A technician carries and pulls a 1.2 kg plug-in power supply by this piece below its face. In mm: x from the case's left, y back from the face (negative toward the hand), z from the underside.
- Load: 50 N down at y −34; 80 N pull. Fingers need an opening.
- Room: to y −45.
- Case walls: inner faces x 0.8 and 94.2, each with an M3 screw at y 9.3, z 8.5 and a 2.7 hole at y 4, z 5.2. The case floor starts at y 13.
- Face, 0.8 thick, stands on it with 6 wide tongues at x 20, 56 and 84, and needs backing at its sides.
- Cord retainer: 3 mm pins with flats 2.2 apart, axis y −13.5, z 5.3, gripping at x 11 to 12.6 and 55.8 to 57.4. They may enter only with the retainer turned up 135°. Its beads, tips at y −34.4, z 2.4, x 10.2 and 58.2, need an edge to snap under.
- Black, earthed to the walls; 60,000 a year.

The downward load governs: 50 N with a lever of 43 mm to the screws. I use S355 steel, 1.2 mm, from a progressive die, painted with the wall lands masked.

The shelf is 37.6 mm deep. Upturned rims, 4.5 mm high, stiffen its sides, and the outer edge is hemmed back, which gives the hand a round edge and the beads something to catch under. Behind the face the rims rise to 12 mm as ears that back it. Each has a drawn M3 collar and a half-sheared peg of 2.5 mm. Screw and peg are 6.2 mm apart, so each peg carries about 50 × 43.3 / 2 / 6.2 = 170 N.

The finger opening is about 14 mm deep. The retainer's two bearings fold up at its ends and leave 44 mm between them. Each bearing hole has a 2.4 mm slot to the rear, which passes the pins only when their flats line up with it.

CAD program (FreeCAD, mm):

```python
"""Handle. The shelf. Its rims run on into the case as ears, where a screw and a peg on each side take its leverage."""

import FreeCAD as App
import Part
from FreeCAD import Vector

W = 95
H = 40
T = 0.8  # sheet
MID = T / 2
RELIEF = 0.6  # a cut-out runs this far past a bend
GAP = 0.2  # between edges that meet
FLOOR_START = 13
COLLAR_H = 1
LOWER_SCREW = (9.3, 8.5)
WINDOW_LOW = 12
TENON_XS, TENON_W = (20, 56, 84), 6  # the face stands in slots of the handle
SHELF_T, SHELF_R = 1.2, 1  # a thicker piece than the face, to carry the module held out level
SHELF, SHELF_RIM, HEM, HEM_R, HEM_INSET = 37.6, 4.5, 3.6, SHELF_R, 4.5
SLOT_X, SLOT_L, SLOT_W, SLOT_REAR, SLOT_FRONT = 34.2, 56, 3.2, -5.8, -20
PIVOT_Y, PIVOT_Z, PIVOT_EAR, PIVOT_EAR_W = -13.5, 5.3, 23.2, 6.5  # PIVOT_EAR: outer face from the slot's middle
PEG_Y, PEG_Z, PEG_D, PEG_H = 4, 5.2, 2.5, 0.6  # half-sheared, into holes of the side walls
PIN_D = 3
PIN_FLATS = 2.2

X_AXIS = Vector(1, 0, 0)

tail = FLOOR_START - GAP
hem_y, slot_y = -SHELF + SHELF_T + HEM_R, SLOT_REAR - SLOT_W / 2
bend = SHELF_R + SHELF_T  # outside radius


def rounded(shape, radius, *points):
    """Fillet the edges that run through the points."""
    vertices = [Part.Vertex(p) for p in points]
    edges = [e for e in shape.Edges if any(e.distToShape(v)[0] < 1e-5 for v in vertices)]
    return shape.makeFillet(radius, edges)


# floor and rims
front = hem_y + RELIEF
left, right = T + SHELF_T, W - T - SHELF_T  # inner faces of the rims
outside = Part.makeBox(W - 2 * T, tail - front, WINDOW_LOW, Vector(T, front, 0))
outside = rounded(outside, bend, Vector(T, 0, 0), Vector(W - T, 0, 0))
inside = Part.makeBox(right - left, tail - front, WINDOW_LOW, Vector(left, front, SHELF_T))
inside = rounded(inside, SHELF_R, Vector(left, 0, SHELF_T), Vector(right, 0, SHELF_T))
handle = outside.cut(inside)

# the ears back the face against the plug
above_rims = Part.makeBox(W, 2 * SHELF, H, Vector(0, T - 2 * SHELF, SHELF_RIM))
above_rims = rounded(above_rims, 1.5, Vector(W / 2, T, SHELF_RIM))
handle = handle.cut(above_rims)
rim_xs = (T + SHELF_T / 2, W - T - SHELF_T / 2)
handle = rounded(handle, 2, *[Vector(x, front, SHELF_RIM) for x in rim_xs])
handle = rounded(handle, 2, *[Vector(x, tail, WINDOW_LOW) for x in rim_xs])

# hem
hem_top = 2 * (HEM_R + SHELF_T)
outer_arc = Part.Arc(
    Vector(HEM_INSET, hem_y, 0),
    Vector(HEM_INSET, -SHELF, hem_top / 2),
    Vector(HEM_INSET, hem_y, hem_top),
)
lip = Part.makePolygon([
    Vector(HEM_INSET, hem_y, hem_top),
    Vector(HEM_INSET, HEM - SHELF, hem_top),
    Vector(HEM_INSET, HEM - SHELF, hem_top - SHELF_T),
    Vector(HEM_INSET, hem_y, hem_top - SHELF_T),
])
inner_arc = Part.Arc(
    Vector(HEM_INSET, hem_y, hem_top - SHELF_T),
    Vector(HEM_INSET, hem_y - HEM_R, hem_top / 2),
    Vector(HEM_INSET, hem_y, SHELF_T),
)
root = Part.makePolygon([
    Vector(HEM_INSET, hem_y, SHELF_T),
    Vector(HEM_INSET, SLOT_FRONT, SHELF_T),
    Vector(HEM_INSET, SLOT_FRONT, 0),
    Vector(HEM_INSET, hem_y, 0),
])
hem_wire = Part.Wire([outer_arc.toShape()] + lip.Edges + [inner_arc.toShape()] + root.Edges)
hem = Part.Face(hem_wire).extrude(X_AXIS * (W - 2 * HEM_INSET))
handle = handle.fuse(hem)

# openings of the floor
slot_half = (SLOT_L - SLOT_W) / 2  # from the middle to the centre of a round end
window_half = PIVOT_EAR + SHELF_R + RELIEF
openings = [
    Part.makeBox(2 * slot_half, SLOT_W, SHELF_T, Vector(SLOT_X - slot_half, slot_y - SLOT_W / 2, 0)),
    Part.makeCylinder(SLOT_W / 2, SHELF_T, Vector(SLOT_X - slot_half, slot_y, 0)),
    Part.makeCylinder(SLOT_W / 2, SHELF_T, Vector(SLOT_X + slot_half, slot_y, 0)),
    Part.makeBox(2 * window_half, slot_y - SLOT_FRONT, SHELF_T, Vector(SLOT_X - window_half, SLOT_FRONT, 0)),
]
handle = handle.cut(openings[0].multiFuse(openings[1:]).removeSplitter())
tenon_l, tenon_t = TENON_W + 2 * GAP, T + 2 * GAP
for x in TENON_XS:
    corner = Vector(x - tenon_l / 2, MID + GAP / 2 - tenon_t / 2, 0)
    handle = handle.cut(Part.makeBox(tenon_l, tenon_t, SHELF_T, corner))

# pivot ears
ear_x, ear_top = SLOT_X - PIVOT_EAR, PIVOT_Z + 3
ear_root = ear_x + SHELF_T / 2 - 4
ear_y = PIVOT_Y - PIVOT_EAR_W / 2
ear = Part.makeBox(ear_x + SHELF_T - ear_root, PIVOT_EAR_W, ear_top, Vector(ear_root, ear_y, 0))
ear = rounded(ear, bend, Vector(ear_x + SHELF_T, PIVOT_Y, 0))
ear_inside = Part.makeBox(ear_x - ear_root, PIVOT_EAR_W, ear_top, Vector(ear_root, ear_y, SHELF_T))
ear_inside = rounded(ear_inside, SHELF_R, Vector(ear_x, PIVOT_Y, SHELF_T))
ear = ear.cut(ear_inside)
ear = rounded(ear, 2, Vector(ear_x + SHELF_T / 2, ear_y, ear_top))
other_ear = ear.mirror(Vector(SLOT_X, 0, 0), X_AXIS)

pivot = Part.makeCylinder((PIN_D + GAP) / 2, 2 * PIVOT_EAR, Vector(ear_x, PIVOT_Y, PIVOT_Z), X_AXIS)
pivot_entry = Part.makeBox(
    2 * PIVOT_EAR,
    PIVOT_EAR_W,
    PIN_FLATS + GAP,
    Vector(ear_x, PIVOT_Y, PIVOT_Z - (PIN_FLATS + GAP) / 2),
)
handle = handle.fuse(ear).fuse(other_ear).cut(pivot.fuse(pivot_entry))

# pegs stand outwards, screw collars inwards; x is the outer face of each side, and way points inwards
for x, way in ((T, 1), (W - T, -1)):
    inwards = X_AXIS * way
    peg = Part.makeCylinder(PEG_D / 2, PEG_H, Vector(x, PEG_Y, PEG_Z), -inwards)
    dent = Part.makeCylinder(PEG_D / 2, PEG_H, Vector(x + way * (SHELF_T - PEG_H), PEG_Y, PEG_Z), inwards)
    collar = Part.makeCylinder((3 + SHELF_T) / 2, COLLAR_H, Vector(x + way * SHELF_T, *LOWER_SCREW), inwards)
    screw_hole = Part.makeCylinder(3 / 2, 2 * SHELF_T, Vector(x, *LOWER_SCREW), inwards)
    handle = handle.fuse(peg).cut(dent).fuse(collar).cut(screw_hole)

result = handle.removeSplitter()
Part.show(result)
```
